Design the cover of a drone's satellite antenna housing. Heights count from the underside of the housing's lower half, which is 79 mm across and meets the cover at 6 mm; a centring lip of 75.4 mm diameter rises from it to 8 mm. Inside, a ceramic antenna 25 mm square reaches 13.1 mm and needs a clear radio view of the sky. An 8 mm push button stands at 17.5 mm behind the centre, with its top at 17 mm, and must work with a finger without catching on anything. Two posts with pilot holes, 33 mm left and right of centre, end at 12 mm and take 2.2 × 9.5 mm tapping screws with heads 4.2 mm across and 1.8 mm high. It is used outdoors in dry weather. One per craft, 100 a year.

Radio has to pass through the cover, so it is plastic, printed in nylon powder with its top face down. The wall is 1.5 mm throughout, which leaves 2.4 mm above the ceramic antenna.

The top lies at 17 mm, flush with the button, so nothing stands proud to be pressed by accident. The button's hole is 9 mm, 0.5 mm clear all round. The skirt's 76 mm bore slips over the lip with 0.3 mm of play, and the upper edge is rounded to 4 mm.

At each screw a 7.6 mm boss comes down to meet the post at 12 mm, so tightening presses boss on post and doesn't bend the top. The head seats at 15.2 mm in a 4.8 mm pocket and ends flush. That leaves 6.3 mm of screw in the post. Each pocket runs out through the rim in a 3.5 mm notch.

The part in CadQuery (millimetres):

```python
"""Antenna lid."""

import cadquery as cq

PUCK_D, PUCK_H, PUCK_SPLIT, PUCK_WALL, PUCK_EDGE = 79, 17, 6, 1.5, 4
PUCK_SCREW_R, PUCK_SCREW_Z, PUCK_BOSS_Z, LID_BOSS = 33, 15.2, 12, 7.6
PUCK_NOTCH = 3.5  # each screw's pocket runs out through the rim
BUTTON_AT = (0, -17.5)
BUTTON_HOLE = 9
TAPPING_FREE = 2.5
TAPPING_HEAD = 4.8


def dish(diameter, low, high, radius):
    """A disc with its upper edge rounded."""
    return (
        cq.Workplane("XY", origin=(0, 0, low))
        .circle(diameter / 2)
        .extrude(high - low)
        .faces(">Z")
        .edges()
        .fillet(radius)
    )


def screws(z):
    """The two screw places at height z, each with x pointing outward."""
    return cq.Workplane("XY", origin=(0, 0, z)).polarArray(PUCK_SCREW_R, 0, 360, 2)


bosses = screws(PUCK_BOSS_Z).circle(LID_BOSS / 2).extrude(PUCK_H - PUCK_BOSS_Z - 1)
webs = screws(PUCK_BOSS_Z).box(
    PUCK_D / 2 - PUCK_SCREW_R - 1.2,
    LID_BOSS,
    PUCK_H - PUCK_BOSS_Z - PUCK_WALL + 0.1,
    centered=(False, True, False),
)
notches = screws(PUCK_SCREW_Z).box(
    PUCK_D / 2 - PUCK_SCREW_R,
    PUCK_NOTCH,
    PUCK_H - PUCK_SCREW_Z,
    centered=(False, True, False),
)

lid = (
    dish(PUCK_D, PUCK_SPLIT, PUCK_H, PUCK_EDGE)
    .cut(dish(PUCK_D - 2 * PUCK_WALL, 0, PUCK_H - PUCK_WALL, PUCK_EDGE - PUCK_WALL))
    .union(bosses)
    .union(webs)
)
lid = (
    lid.copyWorkplane(cq.Workplane("XY", origin=(0, 0, PUCK_H)))
    .polarArray(PUCK_SCREW_R, 0, 360, 2)
    .cboreHole(TAPPING_FREE, TAPPING_HEAD, PUCK_H - PUCK_SCREW_Z)
    .cut(notches)
)
lid = (
    lid.copyWorkplane(cq.Workplane("XY", origin=(0, 0, PUCK_H)))
    .pushPoints([BUTTON_AT])
    .hole(BUTTON_HOLE)
)

result = lid
```
